A brushless alternator makes its field current in a small generator on its own shaft, and this is the iron core of that generator's turning armature. It spins at 1,500 rpm inside a ten-pole stator 50 mm long with a bore of 222. The shaft's seat is 70.1 in diameter, with a parallel key 20 wide that stands 4.5 out of it; the same key locates the carrier of the rotating diodes just behind, to which three leads run straight from the winding. That winding is three-phase for 44 A, with 24 slots' worth of conductors, twelve to a slot, each of four 1.6 mm wires. The alternator draws its cooling air in past it. One goes into each of 200 sets a year.

Ten poles at 25 turns a second reverse the flux at 125 Hz, so the iron must be thin sheet. I use 0.5 mm M400-50A, a hundred sheets to a core. They are stamped and interlock in the stack, and the bore is then ground.

An outside diameter of 220 leaves an air gap of 1 mm. Each of the 24 slots is 10 wide and 24 deep. Twelve conductors of 8 mm² fill 97 of its 240 mm², which leaves room for insulation and for winding by hand or machine. The mouth is 3 wide: a 1.6 wire passes, and the tooth tips, 4 thick, hold the coils in against the spin, once an insulating strip wider than the mouth is pushed in under them; without it a wire could leave as it came.

The bore of 70 goes on hot over the 70.1 seat. The keyway, 4.9 deep, does more than carry torque: it lines the slots up with the diode carrier, so the three leads meet their holes. Under the slots 47 mm of iron remain, and 42 over the keyway.

The model, in build123d:

```python
"""Exciter rotor. x runs along the shaft's axis from the flywheel housing's face, so the core stands from 892 to 942; z points up, through the keyway."""

from math import acos, cos, radians, sin, sqrt, tan
from build123d import *

CRANK_KEY = (22, 14, 70)
GEAR_KEY = (12, 8, 40)
KEYWAY, KEY_PLAY = {CRANK_KEY: (9, 5.4), GEAR_KEY: (5, 3.3)}, 0.02  # DIN 6885: depth in shaft and hub; play in the hub, JS9
KEYWAY_R = 0.5
CORE_X = (360, 690)
ROTOR_SEAT_D = 130
HUB_SEAT_D = 110
EXCITER_SEAT_D = 70
HUB_KEY, CORE_KEY, EXCITER_KEY = (28, 16, 110), (32, 18, 280), (20, 12, 90)
ROTOR_KEYS = {"Hub key": (HUB_KEY, 46, HUB_SEAT_D), "Core key": (CORE_KEY, sum(CORE_X) / 2, ROTOR_SEAT_D), "Exciter key": (EXCITER_KEY, 945, EXCITER_SEAT_D)}
KEYWAY |= {HUB_KEY: (10, 6.4), CORE_KEY: (11, 7.4), EXCITER_KEY: (7.5, 4.9)}
EXCITER_X = (892, 942)
EXCITER_BORE = 222
EXCITER_SLOTS = 24
ADD = Mode.ADD
CUT = Mode.SUBTRACT


def polar(radius, angle):
    return radius * cos(radians(angle)), radius * sin(radians(angle))


def bent_line(points, radii, closed=False):
    """Straights through the points, with a tangent arc at each corner that has a radius."""
    points, corners, edges = [Vector(p) for p in points], [], []
    for k, (corner, radius) in enumerate(zip(points, radii)):
        if radius and (closed or 0 < k < len(points) - 1):
            back, on = (points[k - 1] - corner).normalized(), (points[(k + 1) % len(points)] - corner).normalized()
            half = acos(back.dot(on)) / 2
            corners.append((corner + back * (radius / tan(half)), corner + (back + on).normalized() * (radius / sin(half) - radius), corner + on * (radius / tan(half))))
        else:
            corners.append((corner,))
    for k, corner in enumerate(corners):
        if len(corner) == 3:
            edges.append(Edge.make_three_point_arc(*corner))
        following = corners[(k + 1) % len(corners)][0]
        if (closed or k < len(corners) - 1) and (following - corner[-1]).length > 1e-6:
            edges.append(Edge.make_line(corner[-1], following))
    return Wire(edges)


def outline(corners, radius=0):
    """A closed outline through corners (u, v) or (u, v, radius)."""
    return bent_line([c[:2] for c in corners], [c[2] if len(c) > 2 else radius for c in corners], closed=True)


def circle(d, u=0, v=0):
    return Wire.make_circle(d / 2, Plane(origin=(u, v, 0)))


def both_halves(corners):
    """The corners, then their mirror images across u = 0."""
    return [*corners, *[(-c[0], *c[1:]) for c in reversed(corners) if c[0]]]


def prism(axis, shape, start, end, mode=ADD, holes=()):
    """Extrudes an outline along X (drawn in y, z), Y (x, z) or Z (x, y)."""
    plane, way = {"X": (Plane.YZ, Vector(1, 0, 0)), "Y": (Plane.XZ, Vector(0, 1, 0)), "Z": (Plane.XY, Vector(0, 0, 1))}[axis]
    sketch = Face(shape if isinstance(shape, Wire) else outline(shape), list(holes))
    add(Solid.extrude(Pos(way * start) * plane.location * sketch, way * (end - start)), mode=mode)


def keyway_section(key, bore):
    half = (key[0] + KEY_PLAY) / 2
    return outline(both_halves([(half, -half), (half, bore / 2 + KEYWAY[key][1], KEYWAY_R)]))


def keyway_in_bore(key, bore, start, end):
    prism("X", keyway_section(key, bore), start, end, CUT)


def toothed_ring(radius, count, notch):
    """A circle with a notch repeated round it; the notch is half of its corners (across, radial), from the circle on."""
    mouth = (notch[0][0], sqrt(radius ** 2 - notch[0][0] ** 2))
    corners, edges = [Vector(c) for c in both_halves([mouth, *notch])], []
    for angle in [360 * k / count for k in range(count)]:
        points = [corner.rotate(Axis.Z, angle) for corner in corners]
        edges += [Edge.make_line(a, b) for a, b in zip(points, points[1:])]
        edges.append(Edge.make_three_point_arc(points[-1], polar(radius, 90 + angle + 180 / count), corners[0].rotate(Axis.Z, angle + 360 / count)))
    return Wire(edges)


def hub_keyway(name, start, end):
    key, _, seat = ROTOR_KEYS[name]
    keyway_in_bore(key, seat, start, end)


with BuildPart() as core:
    prism("X", toothed_ring(EXCITER_BORE / 2 - 1, EXCITER_SLOTS, [(1.5, 106), (5, 106), (5, 82)]), *EXCITER_X, holes=[circle(EXCITER_SEAT_D)])
    hub_keyway("Exciter key", *EXCITER_X)

result = core.part
```
